Back plate of a robot's vertical axis. Datum: front face, rail centre line, cover's lower edge; h up, v sideways, mm.

- Arm behind: M5 threads at h 34, 111, v −21, 51; 4 mm dowels, 6 proud, at h 100, v 10, −14.
- Rail 15 wide, h 4 to 179: M3 from h 11.5, every 40.
- Slide edges pass 1 ahead, up to h 74, v −27 to −24 and 54 to 57.
- Motor behind, 56.4 square, axis h 207, v 28.25, its face 5.5 behind datum: pilot 38.1, M5 on 47.14 square.
- Idler fork 24 wide, v 31.4, h 20 to 68, sunk 4, slides ±2: M4 at h 29, 10, v ±7 from its middle.
- Spring post: M4, h 169, v 49.
- Sensor: M3, h 176, v −27, −20; lead h 161. Stops: M4, v −23.5, h 92, 100, 206, 214.
- Cover sides v −30.8, 60.8: M3, h 16, 194. Rear plate: M4, h 166, v −7, 37.
- Load 39 N, 92 ahead; thrust 100 N.
- 200 yearly.

Nearly everything on this axis bolts to one plate, so I mill it from 15 mm aluminium 6061, 241 mm high and 91.6 mm wide. It ends up 10 mm thick, and 12 mm at the rail's shoulder. The back is cut first, then the front with the rail's seat and its shoulder.

The shoulder, 3 mm wide and 2 mm high, sets the rail straight. It ends at h 159, before the rear plate's thread at h 166.

The dowels set the axis plumb. One sits in a round hole and the other in a short slot, so their spacing need not be exact.

The slide's edges pass 1 mm ahead of the face, right over the arm's two lower screws. Their heads must be sunk, and all four get 9.5 mm counterbores.

The motor sits in a 58 mm square pocket from behind, with a 5.5 mm web left for its screws. The fork slides in a pocket 24.2 mm wide and 4 mm deep.

CAD program (build123d, mm):

```python
"""Z plate.

x, also called u, points up, y is v, and z points ahead from the front face.
The cover's lower edge lies at x = 251, so h = x - 251.
"""

import math
from dataclasses import dataclass, replace
from build123d import *

UP = (0, 0, 1)
DOWN = (0, 0, -1)
REAR = (1, 0, 0)
FRONT = (-1, 0, 0)
FAR = (0, 1, 0)
BELOW = (Align.CENTER, Align.CENTER, Align.MAX)
BOTH = (-1, 1)


def frame(origin, z_dir=UP, x_dir=None):
    """A place whose z axis points along z_dir."""
    return Plane(origin, x_dir or (REAR if z_dir[2] else UP), z_dir).location


def facing(way, points):
    return [frame(point, way) for point in points]


def grid(along, across, z=0):
    return [(a * along / 2, b * across / 2, z) for a in BOTH for b in BOTH]


@dataclass(frozen=True)
class Screws:
    """A pattern of like screws. Each place lies under a head; the thread that takes it begins at grip below."""
    standard: str
    m: int
    length: float
    grip: float
    places: list

    def at(self, *frames):
        return replace(self, places=[f * place for f in frames for place in self.places])

    def within(self, piece):
        return self.at(piece.inverse())


CAP = "ISO4762"
PAN = "ISO7045"
PITCH = {3: 0.5, 4: 0.7, 5: 0.8, 8: 1.25, 10: 1.5, 14: 1}
TAP_DRILL = {3: 2.5, 4: 3.3, 5: 4.2, 8: 6.8, 10: 8.5, 14: 13}
CLEARANCE = {3: 3.4, 4: 4.5, 5: 5.5, 8: 9}
COUNTERBORE = {3: 6.2, 4: 7.6, 5: 9.5}
SHEET = 1.21
STIFF_SHEET = 2.66
LEAD_IN = 0.4
Y_TRAVEL = 200
Z_TRAVEL = 70
OVERRUN = 2  # from the end of travel to the buffer
ARM_Y = 22  # where the arm stands along the housing
ARM_BED_TOP, BED_T = 318, 10
DOWEL_D = 4
DOWEL_L = 24
RAM_DOWEL_PITCH, RAM_DOWEL_IN = 24, 10  # they set the Z unit plumb
RAM_FRONT = -67
RAM_H = 34
RAM_PLATE_T = 8
Z_W = 94
Z_BOTTOM = 251
Z_CHIN = 400
Z_BACK = RAM_FRONT - RAM_PLATE_T
Z_PLATE_TOP = 492
SPRING_V = 49
SPRING_LOW = 235
SPRING_HIGH = 420
RAIL_W = 15
RAIL_PITCH = 40
RAIL_GRIP = 5.5
GUIDE_H = 16
Z_BLOCKS = (352, 402)
Z_RAIL_L = 175
Z_RAIL_U = 342.5
BAR_V = 16.5  # half width of what rides on a rail
SHOULDER_W, SHOULDER_H = 3, 2  # the datum edge that a rail or block is pushed against
MOTOR_WEB, MOTOR_POCKET, MOTOR_BORE = 5.5, 58, 38.2  # NEMA 23 face
BELT_MID = 9
PULLEY_TEETH = 20
PULLEY_HUB_L = 7.5
RIM_T = 1.2
PULLEY_FACE = 16.4
CLAMP_T = 5
BELT_BACK_V = BAR_V + CLAMP_T
IDLER_ROUND = 60
FORK_W = 24
FORK_NOSE = 7
FORK_TAIL = 41
TAIL_H = 15
FORK_ADJUST = 4
FORK_SINK = 4
ANCHOR_U = -51
ANCHOR_H = 10
LANE_V = -23.5
DOG_L = 26
DOG_W = 22
END_T = 10
SENSOR_TAB_T = 4.5


@dataclass(frozen=True)
class Belt:
    pitch: float
    back: float  # outside the pitch line
    land: float  # inside the pitch line
    tooth: float  # height
    root: float  # width of a tooth

    @property
    def pulley_r(self):
        return PULLEY_TEETH * self.pitch / (2 * math.pi)

    @property
    def idler_r(self):
        return IDLER_ROUND / (2 * math.pi)

    @property
    def web(self):
        return self.back + self.land


HTD3, GT2 = Belt(3, 0.8, 0.38, 1.15, 2), Belt(2, 0.38, 0.25, 0.71, 1.2)


@dataclass(frozen=True)
class Stage:
    """One linear axis; places are values of u."""
    frame: Location
    belt: Belt
    motor_u: float
    idler_u: float
    clamp_u: float
    dog_u: float
    home_u: float  # of the dog
    travel: float
    leads: float  # how far the motor is turned on its face

    @property
    def motor(self):
        return Pos(self.motor_u, BELT_BACK_V + self.belt.back + self.belt.pulley_r, -MOTOR_WEB) * Rot(0, 0, self.leads)

    @property
    def pulley(self):
        """Its teeth lie next to the motor, and its hub outside."""
        return self.motor * Pos(0, 0, MOTOR_WEB + BELT_MID + PULLEY_FACE / 2 + RIM_T + PULLEY_HUB_L) * Rot(0, 180, 0)

    @property
    def fork(self):
        return Pos(self.idler_u, BELT_BACK_V + self.belt.back + self.belt.idler_r, -FORK_SINK)

    @property
    def clamp(self):
        return Pos(self.clamp_u, BAR_V)

    @property
    def dog(self):
        return Pos(self.dog_u, -BAR_V, DOG_W)

    @property
    def sensor(self):
        return Pos(self.home_u, LANE_V)

    @property
    def ends(self):
        """Under each buffer's tip, with x away from the dog."""
        reach = DOG_L / 2 + OVERRUN
        return [Pos(self.home_u + reach, LANE_V), Pos(self.home_u - self.travel - reach, LANE_V) * Rot(0, 0, 180)]


Y = Stage(frame((0, ARM_Y - 17, ARM_BED_TOP)), HTD3, motor_u=270, idler_u=0, clamp_u=235, dog_u=260, home_u=260, travel=Y_TRAVEL, leads=0)
Z = Stage(frame((Z_BACK - BED_T, ARM_Y - 15, 0), FRONT), GT2, motor_u=458, idler_u=312, clamp_u=428, dog_u=439, home_u=439, travel=Z_TRAVEL, leads=0)
Z_MID = ARM_Y - Z.frame.position.Y
SENSOR_HOLE, SENSOR_DROP = 9, -27  # from the sensor
ANCHOR_AT = Pos(ANCHOR_U, 0, FORK_SINK)
RAM_DOWELS = [Y.frame * frame((RAM_FRONT, -side * RAM_DOWEL_PITCH / 2, GUIDE_H + RAM_H / 2), FRONT, FAR) for side in BOTH]
OVER = Rot(180, 0, 0)
SPRING_POSTS = [Pos(SPRING_HIGH, SPRING_V), frame((SPRING_LOW, SPRING_V, GUIDE_H), DOWN)]


def rail_screws(length):
    count = int((length - 12) // RAIL_PITCH) + 1
    return Screws(CAP, 3, 10, RAIL_GRIP, facing(UP, [((k - (count - 1) / 2) * RAIL_PITCH, 0, RAIL_GRIP) for k in range(count)]))


def both_sides(middle, half, points, way=1):
    """Places (x, z) on two faces that look away from y = middle, or toward it."""
    return [frame((x, middle + side * half, z), (0, side * way, 0)) for side in BOTH for x, z in points]


MOTOR_SCREWS = Screws(CAP, 5, 10, 5, facing(DOWN, grid(47.14, 47.14, -5)))
FORK_SCREWS = Screws(CAP, 4, 20, TAIL_H, facing(UP, [(-32, side * 7, TAIL_H) for side in BOTH]))
ANCHOR_SCREWS = Screws(CAP, 4, 16, ANCHOR_H, facing(UP, [(0, side * 7, ANCHOR_H) for side in BOTH])).at(ANCHOR_AT)
SENSOR_SCREWS = Screws(CAP, 3, 10, SENSOR_TAB_T, facing(UP, [(-12, side * 3.5, SENSOR_TAB_T) for side in BOTH]))
END_SCREWS = Screws(CAP, 4, 16, END_T, [Pos(u, 0, END_T) for u in (3, 11)])
Z_PLATE_SCREWS = Screws(CAP, 5, 12, 4.5, facing(FRONT, [(Z_BACK - 4.5, ARM_Y + side * 36, z) for side in BOTH for z in (285, 362)]))
Z_REAR_SCREWS = Screws(PAN, 4, 8, STIFF_SHEET, facing(REAR, [(Z_BACK + STIFF_SHEET, ARM_Y + side * 22, Z_CHIN + 17) for side in BOTH]))
Z_COVER_SCREWS = Screws(PAN, 3, 5, SHEET, both_sides(ARM_Y, Z_W / 2, [(Z_BACK - BED_T / 2, z) for z in (267, 445)]))


def block(x, y, z, mode=Mode.ADD):
    """A box; each side is a span (from, to) or a width about 0."""
    spans = [side if isinstance(side, tuple) else (-side / 2, side / 2) for side in (x, y, z)]
    with Locations(tuple((a + b) / 2 for a, b in spans)):
        Box(*(abs(b - a) for a, b in spans), mode=mode)


def drill(places, d, depth, start=0):
    with Locations(*[place * Pos(0, 0, -start) for place in places]):
        Cylinder(d / 2, depth, align=BELOW, mode=Mode.SUBTRACT)


def seat(places, d, depth):
    """A fitted hole with a lead-in."""
    drill(places, d, depth)
    with Locations(*places):
        Cone(d / 2, d / 2 + LEAD_IN, LEAD_IN, align=BELOW, mode=Mode.SUBTRACT)


def thread(places, m, engaged, start=0):
    """A blind thread, with room for the tap's lead and the chips."""
    depth = math.ceil(2 * (engaged + 1.6 * PITCH[m])) / 2
    drill(places, m, depth, start)
    drill(places, TAP_DRILL[m], depth + 2 * PITCH[m], start)


def tapped(screws, through=0):
    if through:
        drill(screws.places, screws.m, through, screws.grip)
    else:
        thread(screws.places, screws.m, screws.length - screws.grip, screws.grip)


def clearance(screws, sink=0, extra=0):
    drill(screws.places, CLEARANCE[screws.m] + extra, screws.grip)
    if sink:
        drill(screws.places, COUNTERBORE[screws.m], sink, -sink)


def rounded(place, length, width, radius):
    with BuildSketch(Plane(place)) as outline:
        RectangleRounded(length, width, radius)
    return outline.sketch


def pocket(place, length, width, radius, depth):
    extrude(rounded(place, length, width, radius), -depth, mode=Mode.SUBTRACT)


def slots(places, length, width, depth):
    for place in places:
        with BuildSketch(Plane(place)) as outline:
            SlotOverall(length, width)
        extrude(outline.sketch, -depth, mode=Mode.SUBTRACT)


def located(dowels, d, through, deep):
    """Of two dowels, one locates in a reamed hole and the other clocks in a slot."""
    seat(dowels[:1], d + 0.02, through)
    slots(dowels[1:], d + 2, d + 0.06, deep)


def shoulder(along, v, side, w=0):
    """A datum edge at v, with its metal toward side; it stands on the bed, or hangs from a face at w."""
    block(along, (v, v + side * SHOULDER_W), (w, w - SHOULDER_H) if w else (0, SHOULDER_H))


def drive_seats(stage, thickness):
    """What every bed has: the motor's face, the fork's pocket, and threads for tensioner, sensor and end stops."""
    pocket(stage.motor, MOTOR_POCKET, MOTOR_POCKET, 7, thickness - MOTOR_WEB)
    seat([stage.motor * Rot(180, 0, 0)], MOTOR_BORE, MOTOR_WEB)
    tapped(MOTOR_SCREWS.at(stage.motor), MOTOR_WEB)
    pocket(stage.fork * Pos((FORK_NOSE - FORK_TAIL) / 2, 0, FORK_SINK), FORK_NOSE + FORK_TAIL + FORK_ADJUST + 5, FORK_W + 0.2, 2.5, FORK_SINK)
    for screws in (FORK_SCREWS.at(stage.fork), ANCHOR_SCREWS.at(stage.fork), END_SCREWS.at(*stage.ends)):
        tapped(screws, thickness)
    tapped(SENSOR_SCREWS.at(stage.sensor))


edge_threads = True

half = Z_W / 2 - SHEET
with BuildPart() as plate:
    block((Z_BOTTOM, Z_PLATE_TOP), (Z_MID - half, Z_MID + half), (-BED_T, 0))
    drive_seats(Z, BED_T)
    tapped(rail_screws(Z_RAIL_L).at(Pos(Z_RAIL_U, 0)))
    clearance(Z_PLATE_SCREWS.within(Z.frame), BED_T)
    tapped(Z_REAR_SCREWS.within(Z.frame), BED_T)
    if edge_threads:
        tapped(Z_COVER_SCREWS.within(Z.frame))
    drill(SPRING_POSTS[:1], 4, BED_T)
    shoulder((Z_RAIL_U - Z_RAIL_L / 2, Z_BLOCKS[1] + 8), -RAIL_W / 2, -1)
    located([Z.frame.inverse() * dowel * Pos(0, 0, RAM_PLATE_T) * OVER for dowel in RAM_DOWELS], DOWEL_D, BED_T, DOWEL_L - RAM_DOWEL_IN - RAM_PLATE_T + 1)
    drill([Z.sensor * Pos(SENSOR_DROP, 0)], SENSOR_HOLE, BED_T)

result = plate.part
```
